This part closes a drone's motor pod from below, cools the motor controller inside it, and on some arms carries a hanging spray bar.

- Datum: motor axis, on the underside of the lid; x outward along the arm.
- Pod rim: 96.8 mm across, with M3 threads on an 87 mm circle at 45 degrees to x. A flat gasket lies between.
- Controller: flat base, two M3 threads at (-12, 0) and (24, 0).
- Spray bar: a 42 mm round flange centred at x = -42, below the lid, held by four M3 screws at (-42 ± 12.2, ±12.2). It weighs under 0.3 kg. Its screws come from below, and nobody can reach above the lid.
- Inboard of the rim, the arm's clamp passes 1.8 mm above the lid.
- Rotor wash blows over it, with rain and chemicals. 1,200 a year, all alike.

The lid has to conduct heat, so it is aluminium. The controller bolts flat against it and the rotor's wash cools the other side. Everything lies in one plane, so I laser cut it from 3 mm 6061-T6 and anodise it.

The outline is the pod's 96.8 mm circle joined to a 42 mm circle round the spray bar's flange. That makes a tongue reaching to x = -63, under the arm. Fillets of 4 mm ease the two corners where they meet, since knocks on the hanging bar bend the tongue there.

The bar's four holes are tapped M3 in the lid itself. Nobody can reach above the lid to hold nuts, and 3 mm gives six turns of thread. The other six holes are 3.4 mm clearance for the lid and controller screws.

One lid serves every arm. Where no bar hangs, the two tapped holes that open into the pod must be plugged with short screws.

The part in CadQuery (millimetres):

```python
"""Pod lid. It cools the motor controller, and its tongue takes a spray bar. z = 0 is its underside; the pod's side is at z = 3."""

import math
import cadquery as cq


def sin(angle):
    return math.sin(math.radians(angle))


def cos(angle):
    return math.cos(math.radians(angle))


def ring(radius, count, start=0):
    return [(radius * cos(start + 360 * k / count), radius * sin(start + 360 * k / count)) for k in range(count)]


CLEAR = {3: 3.4, 4: 4.5, 5: 5.5}  # clearance holes
POD_RIM_R = 48.4
POD_BOSSES = ring(43.5, 4, 45)
LID_T, LID_FILLET = 3, 4
ESC_SCREWS = [(-12, 0), (24, 0)]
STEM_X = -42  # from the motor's axis
HEAD_FLANGE_D = 42
HEAD_SCREWS = ring(17.2, 4, 45)
LID_TAPS = [(STEM_X + x, y) for x, y in HEAD_SCREWS]

# where the tongue's arc meets the rim
neck_x = (POD_RIM_R**2 - (HEAD_FLANGE_D / 2) ** 2 + STEM_X**2) / (2 * STEM_X)
neck_y = math.sqrt(POD_RIM_R**2 - neck_x**2)

lid = (
    cq.Workplane("XY")
    .moveTo(neck_x, -neck_y)
    .threePointArc((POD_RIM_R, 0), (neck_x, neck_y))
    .threePointArc((STEM_X - HEAD_FLANGE_D / 2, 0), (neck_x, -neck_y))
    .close()
    .extrude(LID_T)
    .edges("|Z")
    .fillet(LID_FILLET)
    .faces(">Z")
    .workplane(origin=(0, 0, LID_T))
    .pushPoints(POD_BOSSES + ESC_SCREWS)
    .hole(CLEAR[3])
    .pushPoints(LID_TAPS)
    .hole(3)
)

result = lid
```
